A hand-worked latch is wanted, 3,000 a year, to hold a cable plug on a router spindle in dust and vibration, with up to 100 N shared between its two sides. It turns on two 3 mm pins in a fixed base that is 28 mm wide across the pivots and has a flat roof 11.9 mm above them. With the plug home, 3 mm pegs on both sides of its hood lie 12 mm behind the pivots and 1 mm below them; the rubber seal under the hood is then squeezed by 0.5 mm, and it allows 0.8 mm for a moment while the latch closes.

The latch has to pull both pegs in evenly and stay shut under vibration. It is one piece of 1.2 mm steel: two cheeks 28.6 mm apart, joined by a bridge, so both hooks move together. At 3,000 a year it is laser-cut and bent, which saves a blanking die.

Each hook has a nose before its pocket. Closing, the peg rides over the nose and squeezes the seal by about 0.8 mm, then drops back to about 0.5 mm in the pocket. To open, the seal must be squeezed again, which resists shaking; the grip needs a test.

Strength is ample. With 50 N on a cheek, the 10 mm deep strip above the peg's slot sees 50 × 6.4 / 19.5 + 50 / 11.9 = 21 MPa. The C45 is hardened because the pegs rub on the noses, then zinc plated.

A 14 mm wide tab curls up from the bridge for the finger.

CAD program (build123d, mm):

```python
"""Latch. Shut, about its pivots: the hooks pass behind the pegs of the cable's plug."""

from build123d import *

LATCH_T, LATCH_W, LATCH_R, BRIDGE, BRIDGE_H, EYE_D = 1.2, 28.6, 1.8, (11, 19.5), 15.5, 3.3
TAB_W, TAB_FLAT, TAB_R, TAB_ANGLE, TAB_L, TAB_CORNER = 14, 0.6, 8, 70, 5, 3
HOOK = [(5, 0.5, 2), (14, 0.5, 1.5), (12.6, -3.6, 5), (11.5, -9, 0.6), (13.2, -8, 2), (17.5, -3, 6)]
CHEEK = [(BRIDGE[0], BRIDGE_H - LATCH_R, 0), (BRIDGE[0], 12, 1), (-5, 5.5, 7), (-5, -5, 4.5), (5, -5, 3), *HOOK, (BRIDGE[1], 3, 10), (BRIDGE[1], BRIDGE_H - LATCH_R, 0)]


def rounded(corners):
    """A polygon of (x, y, corner radius)."""
    with BuildSketch() as shape:
        Polygon(*[c[:2] for c in corners], align=None)
        for x, y, r in corners:
            if r:
                fillet(shape.vertices().sort_by_distance((x, y, 0))[0], r)
    return shape.sketch


half, root = LATCH_W / 2, BRIDGE[1] + TAB_FLAT
with BuildPart() as latch:
    with BuildSketch(Plane.XZ.offset(half)):
        add(rounded(CHEEK))
        Circle(EYE_D / 2, mode=Mode.SUBTRACT)
    extrude(amount=LATCH_T)
    mirror(about=Plane.XZ)
    with BuildSketch(Plane.YZ.offset(BRIDGE[0])):
        RectangleRounded(LATCH_W + 2 * LATCH_T, 2 * (BRIDGE_H + LATCH_T), LATCH_R + LATCH_T)
        RectangleRounded(LATCH_W, 2 * BRIDGE_H, LATCH_R, mode=Mode.SUBTRACT)
        split(bisect_by=Plane.XZ.offset(LATCH_R - BRIDGE_H), keep=Keep.BOTTOM)
    extrude(amount=BRIDGE[1] - BRIDGE[0])
    with BuildSketch(Plane.XZ):
        with BuildLine():
            flat = Line((BRIDGE[1], BRIDGE_H + LATCH_T / 2), (root, BRIDGE_H + LATCH_T / 2))
            curl = JernArc(flat @ 1, flat % 1, TAB_R + LATCH_T / 2, TAB_ANGLE)
            PolarLine(curl @ 1, TAB_L, TAB_ANGLE)
        trace(line_width=LATCH_T)
    extrude(amount=TAB_W / 2, both=True)
    fillet(latch.edges().filter_by(lambda e: abs(e.length - LATCH_T) < 0.01).sort_by(Axis.Z)[-2:], TAB_CORNER)

result = latch.part
```
